- Task: close a clamp ring on a Ø7 polyurethane-jacketed cord, and keep coolant from running in along the jacket.
- Datum: the outer end of the gland body, z outward.
- Gland body: M9 × 0.5 internal thread, 4.1 mm deep; 11 mm hexagon outside. The nut is glued into the thread.
- Clamp ring: slit, resting on a stop at z −5.4, its tip at −2.2. The tip is Ø7.3 and widens inward at 20° a side to Ø8.2.
- Seal: O-ring 7 × 1.5, on the jacket.
- The cord is pulled and bent in service as the machine slide moves.
- An air fitting alongside leaves a 6 mm radius.
- Quantity: 1,500 a year.

One small nut has to clamp, seal and protect the cord. Its inner end has a 20° cone, 7.9 down to 7.2 mm, that matches the clamp ring and squeezes it shut. On a 7 mm jacket the head stops 0.2 mm off the gland body, so tightening goes into the clamp.

The O-ring lies further out than the clamp and keeps coolant from reaching it along the jacket. The gap under the head leaves the thread open to coolant, so the glue must fill the thread all round. The O-ring's groove is 9.3 mm across and 2 mm wide; 1.15 mm for a 1.5 mm section is a 23 % squeeze. At the outer mouth the bore opens from 7.2 to 9.2 mm in a quarter round of 1 mm radius, which runs into the bore and the end face without a corner. A straight cone from 7.2 to 8 mm would stand at 27° a side, with a corner at each end that the bending cord would rub on. Between the round and the O-ring's groove, 0.7 mm of plain bore is left.

The head is an 11 mm hexagon to match the body's spanner, with corners turned to 11.8 mm.

The walls are thin, 0.6 mm at the thread relief and 0.25 mm at the inner tip, so the nut needs a light hand. It is turned from C360 and nickel-plated.

CAD program (CadQuery, mm):

```python
"""Gland nut. z = 0 is the underside of its head, 0.2 mm outward of the gland body's end when tightened; z points outward."""

import math
import cadquery as cq

RELIEF_W = 1.1
EDGE = 0.3  # usual chamfer
GLAND_FLATS = 11
GLAND_D = 11.8
GLAND_END_D = 10.4
GLAND_NUT_L = 4.7
GLAND_CROWN = 1
CORD_BORE = 7.2
CLAMP_THREAD = 9
GLAND_NUT_REACH = 3.2
CORD_ROUND = 1  # radius of the mouth, so the cord bends over no edge
CLAMP_CONE = 20
CLAMP_MOUTH = 7.9
CLAMP_SLOPE = 2 * math.tan(math.radians(CLAMP_CONE))
CORD_GROOVE_D = 9.3
CORD_GROOVE_W = 2
CORD_GROOVE_AT = 1


def turned(*outline):
    """Revolves an outline of (diameter, z), closed along the axis."""
    points = [(0, outline[0][1]), *[(d / 2, z) for d, z in outline], (0, outline[-1][1])]
    return cq.Workplane("XZ").polyline(points).close().revolve(360, (0, 0), (0, 1))


CLAMP_SEAT = [(CLAMP_MOUTH, -GLAND_NUT_REACH), (CORD_BORE, (CLAMP_MOUTH - CORD_BORE) / CLAMP_SLOPE - GLAND_NUT_REACH)]

blank = turned(
    (CLAMP_THREAD - 2 * EDGE, -GLAND_NUT_REACH),
    (CLAMP_THREAD, EDGE - GLAND_NUT_REACH),
    (CLAMP_THREAD, -RELIEF_W),
    (CLAMP_THREAD - 2 * EDGE, -RELIEF_W),
    (CLAMP_THREAD - 2 * EDGE, 0),
    (GLAND_END_D, 0),
    (GLAND_D, EDGE),
    (GLAND_D, GLAND_NUT_L - GLAND_CROWN),
    (GLAND_END_D, GLAND_NUT_L),
)

hexagon = (
    cq.Workplane("XY")
    .workplane(offset=-GLAND_NUT_REACH)
    .polygon(6, GLAND_FLATS / math.cos(math.radians(30)))
    .extrude(GLAND_NUT_REACH + GLAND_NUT_L)
)

cord_groove = (
    cq.Workplane("XY")
    .workplane(offset=CORD_GROOVE_AT)
    .circle(CORD_GROOVE_D / 2)
    .extrude(CORD_GROOVE_W)
)

nut = (
    blank
    .intersect(hexagon)
    .cut(turned(*CLAMP_SEAT, (CORD_BORE, GLAND_NUT_L)))
    .cut(cord_groove)
    .faces(">Z")
    .edges(cq.selectors.RadiusNthSelector(0))  # the bore's outer rim
    .fillet(CORD_ROUND)
)

result = nut
```
